Design the cover for the cells in the back of a child's toy, 100,000 a year. Heights are from the axis of its screw, depths from the flat face that it lies on. The cell opening is 50.2 mm wide and runs from 3.5 to 48.1 mm up; the cells end 0.45 mm below the face. The seat is 54.2 mm wide and ends 4.7 mm below the screw, its lower corners cut back, from 2.1 mm above the screw, toward a foot 14 mm wide. At 49.9 mm up a hood begins, with two windows 7.4 mm wide, 12 mm to either side, which end 52.5 mm up, reaching from 4 mm below the face to 1.7 mm above it. The M2.5 × 10 screw enters a brass insert 4 mm deep, and carries a retaining washer 5 × 0.5 mm. It must stay in the cover when undone. A pull of 90 N must not open it.

The cover must need a tool, keep its screw and resist a 90 N pull. One captive screw and two hooks do that, in a single ABS moulding.

- The plate is 2 mm thick, 53.8 × 54.2 mm, and follows the seat with 0.2 mm to each side.
- Two hooks, 7 mm wide and 1.6 mm thick, reach 2.4 mm past the top edge into the windows. If the pull lies wholly on them, at their tips, each bends with 45 × 2.4 / 3 = 36 MPa, near the limit for ABS, so this goes to test.
- The screw's head stands on a boss 6.3 mm above the seat, so 3.7 mm of thread enters the insert. A pocket 5.4 mm across and 4.7 mm deep lets the retaining washer travel about 4.1 mm. The screw therefore leaves the insert before the washer stops it.
- Three ribs, 0.6 mm high, give the thumb a grip.

The model, in build123d:

```python
"""Battery door. z runs up and y outward; the screw's axis lies at x = 0, z = 139.2, and the flat face that the door lies on at y = 29."""

import math
from build123d import *

WALL, THIN, RIB = 2.0, 1.6, 1.3
PLAY = 0.2
DRAFT = 0.7
FAR = 80  # reach of a cutter that runs out of the piece
BAY_X = 25.1
BAY_Y = (18, 29)
PACK_Z, DOOR_TOP, DOOR_HOOKS, HOOK, DOOR_SCREW = (134.5, 194), 188.9, (12, -12), (7, 2.4), (0, 139.2)
DOOR_THREAD = 2.5
DOOR_POCKET = (5.4, 4.7)
DOOR_SEAT = BAY_Y[1] + DOOR_POCKET[1] + THIN
PACK_FOOT = (7, 141.3)  # half width at its foot; height at which it has its full width


def slope(angle):
    return math.tan(math.radians(angle))


def polar(radius, angle, centre=(0, 0)):
    return centre[0] + radius * math.cos(math.radians(angle)), centre[1] + radius * math.sin(math.radians(angle))


def point(axis, a, b, along):
    """A point of a sketch that lies across that axis: (y, z) for X, (x, z) for Y, (x, y) for Z."""
    return Vector({"X": (along, a, b), "Y": (a, along, b), "Z": (a, b, along)}[axis])


def oblong(a0, a1, b0, b1, radius=0):
    (a0, a1), (b0, b1) = sorted((a0, a1)), sorted((b0, b1))
    return (a0, b0, radius), (a1, b0, radius), (a1, b1, radius), (a0, b1, radius)


def stadium(p, q, radius):
    """The outline of a slot with its centres at p and q."""
    way = math.degrees(math.atan2(q[1] - p[1], q[0] - p[0]))
    return tuple((*polar(radius * math.sqrt(2), way + turn, end), radius) for end, turn in ((q, -45), (q, 45), (p, 135), (p, 225)))


def flipped(points):
    return tuple((-p[0], *p[1:]) for p in points)


def symmetric(half):
    return (*half, *(p for p in flipped(half)[::-1] if p[0]))


def outline(axis, points, along, grow=0.0, corners=None):
    """A closed wire, set out by grow. A point's third number rounds its corner; with corners, the wire is a curve that is sharp only at those points."""
    spots = [Vector(p[0], p[1]) for p in points]
    hand = math.copysign(1, sum(p.cross(q).Z for p, q in zip(spots, spots[1:] + spots[:1])))
    ways = [(q - p).normalized() for p, q in zip(spots, spots[1:] + spots[:1])]
    normals = [Vector(w.Y, -w.X) * hand for w in ways]
    spots = [p + (m + n) * (grow / (1 + m.dot(n))) for p, m, n in zip(spots, normals[-1:] + normals, normals)]
    place = lambda p: point(axis, p.X, p.Y, along)
    if corners is not None:
        sharp = [k for k, p in enumerate(points) if (abs(p[0]), p[1]) in corners]
        if not sharp:
            return Wire([Edge.make_spline([place(p) for p in spots], periodic=True)])
        runs = [[place(p) for p in (spots * 2)[i : j + 1]] for i, j in zip(sharp, [*sharp[1:], sharp[0] + len(spots)])]
        return Wire([Edge.make_spline(run) if len(run) > 2 else Edge.make_line(*run) for run in runs])
    turns = []
    for given, p, u, v in zip(points, spots, ways[-1:] + ways, ways):
        radius = max(given[2] + grow * math.copysign(1, u.cross(v).Z * hand), 0.1) if given[2:] and given[2] else 0
        half = math.radians(u.get_angle(v)) / 2
        turns.append([place(q) for q in (p - u * radius * math.tan(half), p + (v - u).normalized() * radius * (1 / math.cos(half) - 1), p + v * radius * math.tan(half))] if radius else [place(p)])
    edges = []
    for turn, following in zip(turns, turns[1:] + turns[:1]):
        edges += [Edge.make_three_point_arc(*turn)] if len(turn) > 1 else []
        edges += [Edge.make_line(turn[-1], following[0])] if (turn[-1] - following[0]).length > 1e-4 else []
    return Wire(edges)


def pad(axis, points, tip, root, draft=DRAFT, grow=0.0, corners=None):
    """An outline extruded along the axis: true at tip, and wider by its draft toward root."""
    if not draft:
        return Solid.extrude(Face(outline(axis, points, tip, grow, corners)), point(axis, 0, 0, root - tip))
    return Solid.make_loft([outline(axis, points, tip, grow, corners), outline(axis, points, root, grow + abs(root - tip) * slope(draft), corners)], ruled=True)


def posts(axis, spots, diameter, tip, root, draft=DRAFT):
    """Round bosses or cored holes: that diameter at tip, and wider by their draft toward root."""
    planes = [Plane(point(axis, *spot, tip), z_dir=point(axis, 0, 0, root - tip)) for spot in spots]
    length = abs(root - tip)
    return [Solid.make_cone(diameter / 2, diameter / 2 + length * slope(draft), length, plane) if draft else Solid.make_cylinder(diameter / 2, length, plane) for plane in planes]


def bores(axis, spots, diameter, start, end):
    return posts(axis, spots, diameter, start, end, 0)


def cut(*tools):
    add([solid for tool in tools for solid in (tool if isinstance(tool, list) else [tool])], mode=Mode.SUBTRACT)


def join(*tools):
    add([solid for tool in tools for solid in (tool if isinstance(tool, list) else [tool])])


def pack_outline(top, blend):
    """The outline of the seat, which the door follows: the lower corners are cut back toward its foot."""
    return symmetric(((PACK_FOOT[0], PACK_Z[0], blend), (BAY_X + WALL, PACK_FOOT[1], blend), (BAY_X + WALL, top, blend)))


top = BAY_Y[1]
with BuildPart() as part:
    add(pad("Y", pack_outline(DOOR_TOP + PLAY, 3), top + WALL, top, grow=-PLAY))
    fillet(part.faces().sort_by(Axis.Y)[-1].edges(), 0.4)
    join([pad("Y", oblong(x - HOOK[0] / 2, x + HOOK[0] / 2, DOOR_TOP - 1, DOOR_TOP + HOOK[1], 0.5), top + THIN, top) for x in DOOR_HOOKS])
    join([pad("Y", stadium((-9, z), (9, z), 0.6), top + WALL + 0.6, top + 1, 5) for z in (DOOR_TOP - 8, DOOR_TOP - 11, DOOR_TOP - 14)])
    join(posts("Y", [DOOR_SCREW], DOOR_POCKET[0] + 2 * RIB, DOOR_SEAT, top + 1))
    cut(posts("Y", [DOOR_SCREW], DOOR_POCKET[0], top + DOOR_POCKET[1], top - 1), bores("Y", [DOOR_SCREW], DOOR_THREAD + PLAY, 0, FAR))

result = part.part
```
